This is the lowest plate of a quadcopter's frame. It joins four arms and floors the camera and transmitter bays. Positions are in mm from the craft's centre, x forward.

- Four arms, 7 thick, lie on its upper face. Each has an M3 bolt at (±33, ±23.5); pairs share M3 bolts at (±24, 0).
- One arm may bring 44 N upward, 163 from its bolt.
- 6 mm posts with M3 threads stand at (92, ±15.5) and (−98, ±15.5).
- A transmitter takes four M2 screws on a 20 square about x = −66.
- Socket screws with 5.5 heads lie above it on a 30.5 square about the centre. Their 2.5 key comes from below, and the heads must not drop out.
- Bays at x = 59 and −66 also accept M2 boards on 20 and 25.5 squares, and need places for cable ties.
- The ground is 7 below its underside.
- 12,000 a year.

The arms set the load: 44 N × 163 mm is 7.2 N m. Over the 24 mm between an arm's two bolts, measured along the arm, that becomes a couple of about 300 N. The shared bolts pass through the plate right where the arms' inner ends press on it.

I rout it from 3 mm carbon-fibre epoxy sheet, booked under phenolic laminate. A flat outline needs no mould, and every hole is cut in the same setting.

The plate is 202 mm long. It is about 64 mm wide at the arm bolts and narrows to 45 mm between them. The end posts' 3.2 mm holes keep at least 2.3 mm of material to the edge. The key holes on the 30.5 mm square are 5 mm wide, so a key passes and a 5.5 mm head does not. Slots of 20 × 2 mm beside each bay take cable ties. Three windows, 13 mm wide with inside corners of at least 1 mm radius, take out weight along the centre line.

The model, in CadQuery:

```python
"""Bottom plate."""

import math
import cadquery as cq

PLATE_T = 3
FRONT_X, REAR_X, END_Y = 92, -98, 15.5  # long standoffs
BOLT_X, BOLT_Y = 33, 23.5  # each arm's own bolt, under a short standoff
KEY_X = 24  # the bolt that two arms share
STACK, SMALL_STACK, BAY_SQUARE = 30.5, 20, 25.5  # standard board patterns
FRONT_BAY_X, REAR_BAY_X = 59, -66
M3_CLEAR = 3.2
M2_CLEAR = 2.2
ACCESS_D, SMALL_ACCESS_D, CENTRE_HOLE_D = 5, 4.5, 2.5
SLOT_W, SLOT_L, SLOT_Y = 2, 20, 16  # slots for cable ties
CORNER_R = 1  # inside corners of the routed windows
WAIST = [(35, 33, 4), (16, 22.5, 25), (-16, 22.5, 25), (-35, 33, 4)]
BOTTOM_EDGE = [(100, 12, 10), (98, 19.5, 3), (46, 26, 8), *WAIST, (-46, 25.5, 8), (-102, 19, 3), (-102, 11, 2), (-94, 7, 4)]
WINDOW_W, WINDOW_POINT = 13, 6
BOTTOM_WINDOWS = [(55, 33), (82, 63), (-56, -78)]  # square end, pointed end


def square(side, x=0):
    """The four corners of a hole pattern."""
    return [(x + a * side / 2, b * side / 2) for a in (1, -1) for b in (1, -1)]


def pair(x, y):
    return [(x, y), (x, -y)]


def both_sides(half):
    """A whole outline from its half on +y."""
    return [*half, *((x, -y, r) for x, y, r in reversed(half) if y)]


def slab(corners):
    """A plate-thick solid through corners (x, y, radius)."""
    points = [cq.Vector(x, y, 0) for x, y, r in corners]
    face = cq.Face.makeFromWires(cq.Wire.makePolygon(points, close=True))
    for point, (x, y, r) in zip(points, corners):
        corner = min(face.Vertices(), key=lambda v: (v.Center() - point).Length)
        face = face.fillet2D(r, [corner])
    return cq.Workplane("XY").add(face.outerWire()).toPending().extrude(PLATE_T)


def drill(body, places, d):
    """Round holes through the plate."""
    return body.pushPoints(places).circle(d / 2).cutThruAll()


END_POSTS = pair(FRONT_X, END_Y) + pair(REAR_X, END_Y)
ARM_BOLTS = pair(BOLT_X, BOLT_Y) + pair(-BOLT_X, BOLT_Y)
KEY_BOLTS = [(KEY_X, 0), (-KEY_X, 0)]

plate = slab(both_sides(BOTTOM_EDGE))
for end, point in BOTTOM_WINDOWS:
    shoulder = point + math.copysign(WINDOW_POINT, end - point)
    plate = plate.cut(slab(both_sides([(end, WINDOW_W / 2, CORNER_R), (shoulder, WINDOW_W / 2, 4), (point, 0, CORNER_R)])))
plate = (
    plate.pushPoints(pair(FRONT_BAY_X, SLOT_Y) + pair(REAR_BAY_X, SLOT_Y) + pair(0, SMALL_STACK / 2))
    .slot2D(SLOT_L, SLOT_W)
    .cutThruAll()
)
plate = drill(plate, END_POSTS + ARM_BOLTS + KEY_BOLTS + square(STACK, REAR_BAY_X), M3_CLEAR)
plate = drill(plate, square(STACK), ACCESS_D)
plate = drill(plate, square(SMALL_STACK), SMALL_ACCESS_D)
plate = drill(plate, [(0, 0)], CENTRE_HOLE_D)
for x in (FRONT_BAY_X, REAR_BAY_X):
    plate = drill(plate, square(SMALL_STACK, x) + square(BAY_SQUARE, x), M2_CLEAR)

result = plate
```
